Rain must not enter the joint between a plug's nose and its handle. Sizes are from the plug's axis, with y up.

The nose's rear rim is 2.3 mm wide. Outside, it is a circle of 26 mm radius, cut by a flat 18.5 mm up with corners of 12.6 mm radius. It faces a ledge in the handle that reaches in to about 24.2 mm radius. The gap is held at 1.2 mm by three feet on the nose, 4 mm wide. They start round screws at (±17, 11.5) and (0, −21.4) and run outward to the rim, the upper ones at 45°. The screw holes are not sealed. Round each screw the nose has a tower 8 mm across and the handle a boss 5.5 mm wide.

It sees −25 to +40 °C and is clamped for years. Quantity: 20,000 a year.

Sheet silicone keeps its spring in the cold and under a lasting squeeze, and a flat outline can be cut with a steel-rule die, with no mould. At 1.5 thick it is squeezed 20% in the 1.2 gap.

The screws let water through, so the seal has to pass inside them. The ring follows the rim, 0.1 inside its edge, and swings inward round each foot in a loop. Notches 4.1 wide let the feet through to the handle.

The web is 3 wide all along, which keeps the cut piece from stretching out of shape when it is laid in. The weak place is at the screws: beyond the notch, the handle's boss offers only 0.7 of land.

The part in build123d (millimetres):

```python
"""Nose gasket."""

import math
from build123d import *

DRAFT = 0.6
NOSE_R, NOSE_FLAT, NOSE_CORNER, NOSE_TAPER = 25.35, 18.5, 12, 0.75  # the flat has no taper
NOSE_LENGTH = 47
WELLS = [(17, 11.5), (-17, 11.5), (0, -21.4)]
GASKET_T = 1.5
GASKET_WEB = 3
FOOT_W = 4


def slope(length, angle=DRAFT):
    return length * math.tan(math.radians(angle))


def dee(radius, flat, corner):
    """The Type 2 outline: a circle with a flat on top and rounded corners."""
    centre = Vector(math.sqrt((radius - corner) ** 2 - (flat - corner) ** 2), flat - corner)
    a, b = Vector(centre.X, flat), centre.normalized() * radius
    mid = centre + ((a + b) / 2 - centre).normalized() * corner
    left = lambda p: Vector(-p.X, p.Y)
    arcs = [(left(a), left(mid), left(b)), (left(b), (0, -radius), b), (b, mid, a)]
    return Face(Wire([Edge.make_line(a, left(a)), *(Edge.make_three_point_arc(*arc) for arc in arcs)]))


def nose_outline(depth, grow=0):
    taper = slope(depth, NOSE_TAPER)
    return Pos(0, 0, -depth) * dee(NOSE_R + taper + grow, NOSE_FLAT + grow, NOSE_CORNER + taper + grow)


def screw_pads(width):
    """Round about each of the nose's screws, and running outward from it."""
    return [Pos(x, y) * Rot(Z=angle) * SlotCenterPoint((3, 0), (0, 0), width, mode=Mode.PRIVATE) for (x, y), angle in zip(WELLS, (45, 135, 270))]


rim, room = (Pos(0, 0, NOSE_LENGTH) * nose_outline(NOSE_LENGTH, -0.1 - inset) for inset in (0, GASKET_WEB))
with BuildPart() as gasket:
    with BuildSketch():
        add(rim)
        add(room - screw_pads(FOOT_W + 2 * GASKET_WEB + 0.3), mode=Mode.SUBTRACT)
        add(screw_pads(FOOT_W + 0.1), mode=Mode.SUBTRACT)
    extrude(amount=GASKET_T)

result = gasket.part
```
